Two steel battery modules stand on each other, and only the lower one is wired to the building's earth. We need a link that earths the upper housing through the lower one and also helps to hold their rear edges together. Four are fitted side by side across the joint.

The rear walls lie in one plane. Each has an M5 nut 12 mm from the joint, one directly above the other. The walls are painted after the nuts are pressed in. The modules are located by pins with 1 mm of play, so the nuts may be slightly out of line.

The walls are recessed 6 mm into the cabinet, and nothing may stand out beyond that. A screw head and its serrated washer, 10 mm across, take 4.3 mm.

The installer fits the links on site with a screwdriver. Dry indoor room, 0 to 40 °C. 40,000 a year.

What counts here is a low and lasting resistance between two housings, so the link is copper, tinned to keep its contact faces from tarnishing. At 40,000 a year a flat piece with two holes is blanked in one stroke of a compound die.

It measures 44 x 20 x 1.2 mm. Over the 24 mm between the screws that is 0.0178 x 0.024 / 24 = 0.02 milliohm, without the joints. At a hole, (20 - 6) x 1.2 = 17 mm2 of copper remain.

On the walls' paint, only the screws and their threads would join the strip to the steel, which is no sure earth: the serrated washers bite into the strip, not into the wall. So the walls' designer is asked to have them masked for painting round each nut at the joint, 24 mm wide and from the joint to 24 mm away from it. The strip is 20 mm wide and reaches 22 mm from the joint, so both its ends lie on bare steel with 2 mm to spare. A film of contact grease, wiped on after painting, keeps that steel from rusting until the strip is fitted and afterwards.

With 1.2 mm of strip under a 4.3 mm screw head and washer, the stack is 5.5 mm and stays inside the 6 mm recess.

The holes are 6 mm for M5 screws, so each end can shift by 0.5 mm to follow modules that sit a little out of line. The width leaves 5 mm of copper all round the washer. The corners are rounded to 4 mm, as the strip is handled on site.

The part in build123d (millimetres):

```python
"""Bonding strip."""

from build123d import *

REAR_SCREW_EDGE = 12
STRIP_W, STRIP_T, STRIP_R = 20, 1.2, 4  # bonding strip
LOOSE = {4: 5, 5: 6}  # loose holes by screw size; they take up the play between the modules


def holes(plane, points, d):
    with BuildSketch(plane) as sketch:
        with Locations(*points):
            Circle(d / 2)
    return sketch.sketch


length = STRIP_W
width = 2 * REAR_SCREW_EDGE + STRIP_W
t = STRIP_T
r = STRIP_R
points = [(0, -REAR_SCREW_EDGE), (0, REAR_SCREW_EDGE)]
d = LOOSE[5]

with BuildPart() as sheet:
    with BuildSketch():
        RectangleRounded(length, width, r)
    extrude(amount=t)
    if points:
        extrude(holes(Plane.XY, points, d), t, mode=Mode.SUBTRACT)

result = sheet.part
```
